Background: the hollow base of a workshop robot holds its cable loop and is open underneath. The opening has to be shut against chips and dirt, yet coolant that finds its way in must run out.

Requirements, from the base's centre and its foot plane:
- Recess in the underside: 278 mm diameter, 3.5 mm deep, round a 248 mm opening.
- Six M3 threads in the recess, on a 262 mm circle, the first at 0°.
- A drain groove in the foot runs to the front from 132 mm ahead of the centre.
- The foot stands on a flat steel plate, so nothing may project below it.
- Load: only the resting cables.
- Removable for service.

With no load but cables, a plain disc of 5052 sheet is enough. It doesn't rust where water collects. It is laser cut to 276 mm, 1 mm smaller all round than the recess.

At 3 mm thick it lies 0.5 mm above the foot plane. Water leaves by a 5 mm hole 115 mm ahead of the centre and runs through that gap to the drain groove.

The screws must not project, so their six holes are countersunk, drilled in a jig after cutting. An M3 head of 6.7 mm sinks about 1.7 mm and leaves 1.3 mm of metal below it; 2 mm sheet would leave only 0.3.

CAD program (build123d, mm):

```python
"""Floor plate. z = 0 is its underside, 0.5 above the foot plane; the base's centre is on the z axis and its front toward -y."""

import math
from functools import cache
from typing import NamedTuple
from build123d import *

ORIGIN = (0, 0)
CLEARANCE = {3: 3.4, 4: 4.5, 5: 5.5, 6: 6.6, 8: 9, 10: 11}  # ISO 273, medium
WAYS = {"+X": (1, 0, 0), "-X": (-1, 0, 0), "+Y": (0, 1, 0), "-Y": (0, -1, 0), "+Z": (0, 0, 1), "-Z": (0, 0, -1)}


def aimed(origin, z, x=None):
    """A place whose z and x point the named ways."""
    return Location(Plane(origin, WAYS[x or ("+Y" if z[1] == "X" else "+X")], WAYS[z]))


def polar(radius, turn, about=ORIGIN):
    return about[0] + radius * math.cos(math.radians(turn)), about[1] + radius * math.sin(math.radians(turn))


def ring(d, count, start=0, about=ORIGIN):
    return [polar(d / 2, start + 360 * k / count, about) for k in range(count)]


class Side(NamedTuple):
    """A face square to an axis: the way it looks, and its coordinate. Spots on it are given by the other two coordinates, in order."""
    out: str
    level: float

    def raised(self, by):
        return Side(self.out, self.level + by * sum(WAYS[self.out]))

    def point(self, spot=ORIGIN):
        k = "XYZ".index(self.out[1])
        return (*spot[:k], self.level, *spot[k:])

    def at(self, spot=ORIGIN):
        return aimed(self.point(spot), self.out)


class Holes(NamedTuple):
    """Holes of one size. A blind thread or reamed hole is drilled deeper than depth; sink is a counterbore above the side: (diameter, height)."""
    side: Side
    spots: list
    d: float
    depth: float
    through: bool = True
    pitch: float = 0
    reamed: bool = False
    sink: tuple = ()

    @property
    def drill(self):
        return round(self.d - self.pitch + 0.001, 1) if self.pitch else self.d - 0.2 * self.reamed

    @property
    def drilled(self):
        return self.depth + (0 if self.through else 3 * self.pitch + 1.5 * self.reamed)


FLOOR_PLATE = (276, 3)
FLOOR_SPOTS = ring(262, 6)
WEEP_SPOT = (0, -115)
WEEP_D = 5
FLOOR_SCREW, FLOOR_SCREW_HEAD = (3, 8), 6.72  # ISO 10642


def punch(spots, d):
    with Locations(*spots):
        Circle(d / 2, mode=Mode.SUBTRACT)


def floor_plate_flat():
    with BuildSketch() as flat:
        Circle(FLOOR_PLATE[0] / 2)
        punch([WEEP_SPOT], WEEP_D)
    return flat.sketch


FLOOR_PLATE_HOLES = Holes(Side("-Z", 0), FLOOR_SPOTS, CLEARANCE[FLOOR_SCREW[0]], FLOOR_PLATE[1])


@cache
def make_floor_plate():
    with BuildPart() as piece:
        extrude(floor_plate_flat(), amount=FLOOR_PLATE[1])
        with Locations(*[FLOOR_PLATE_HOLES.side.at(spot) for spot in FLOOR_SPOTS]):
            CounterSinkHole(FLOOR_PLATE_HOLES.d / 2, FLOOR_SCREW_HEAD / 2, FLOOR_PLATE[1], 90)
    return piece.part


result = make_floor_plate()
```
